- Holds a chain's idler sprocket at the right depth below a steel shelf, on an M16 bolt that clamps the stack to the shelf.
- Heights count from the chain's middle plane, upward.
- Sprocket: its bearing's fixed inner race ends at 9 mm, with a face 24 mm across and a 16.2 mm bore. The turning hub, 40 mm across, ends at 6 mm.
- Shelf: underside at 24.9 mm. The bolt passes through a slot 17 mm wide and 57 mm long, along which the stack is slid to tighten the chain.
- Load: the chain pulls with up to 0.92 kN and turns through 82° here, so it pushes the sprocket sideways with 2 × 0.92 × sin 41° = 1.2 kN.
- Monthly greasing; wood dust.
- Volume: 150 a year.

A plain sleeve is enough: the bolt squeezes it between the bearing's race and the shelf.

- **Length, 15.9 mm:** 24.9 − 9, which puts the sprocket in line with the chain.
- **Outside, 28.575 mm:** the slot is 17 mm wide, so the sleeve bears on the shelf with up to 5.8 mm at each side. At the race's own 24 mm that would be 3.5 mm. It also covers the race's face out to its rim, and stays 3 mm clear of the turning hub.
- **Bore, 16.5 mm:** slips over the M16 bolt with little sideways play.
- **Tipping:** the chain's push makes 1,200 N × 24.9 mm = 30 N m at the shelf. Beside the slot the sleeve bears on 186 mm², with a section modulus of 450 mm³ against tipping along the slot, so some 30,000 / 450 × 186 = 12 kN of bolt tension keeps the joint shut. At a friction of 0.1 that also keeps the 1.2 kN push from sliding the stack along the slot. It is little for an M16.
- **Material and process:** free-cutting steel, drilled and parted off the bar in one chucking, then zinc-plated against rust.

The part in build123d (millimetres):

```python
"""Tensioner spacer. Its z = 0 is the end on the race, 9 above the chain's middle plane."""

from functools import cache
from build123d import *

PLATE_13 = 12.7
WHEEL_Z = 587
SHELF_Z = WHEEL_Z - 36.5
SHELF_LOW = SHELF_Z - PLATE_13
TOOTH_W = 7.2
SPROCKET_L = 28
CHAIN_Z = SHELF_LOW - 0.5 - SPROCKET_L + TOOTH_W / 2
CUT = Mode.SUBTRACT


def start(axis, span):
    """The sketch plane from which a feature runs over its span."""
    return {"X": Plane.YZ.offset(min(span)), "Y": Plane.XZ.offset(-max(span)), "Z": Plane.XY.offset(min(span))}[axis]


def about(half, middle=0):
    return middle - half, middle + half


def rounds(axis, diameter, span, places=((0, 0),), mode=Mode.ADD):
    with BuildSketch(start(axis, span)) as sketch:
        with Locations(*places):
            Circle(diameter / 2)
    extrude(sketch.sketch, amount=abs(span[1] - span[0]), mode=mode)


def holes(axis, diameter, span, places=((0, 0),)):
    rounds(axis, diameter, span, places, CUT)


@cache
def make_ring(outside, bore, length, axis="Z"):
    """A washer, disc or sleeve on z = 0; along X, a roller's tube about its middle."""
    span = (0, length) if axis == "Z" else about(length / 2)
    with BuildPart() as part:
        rounds(axis, outside, span)
        holes(axis, bore, span)
    return part.part


result = make_ring(28.575, 16.5, SHELF_LOW - CHAIN_Z - 9)
```
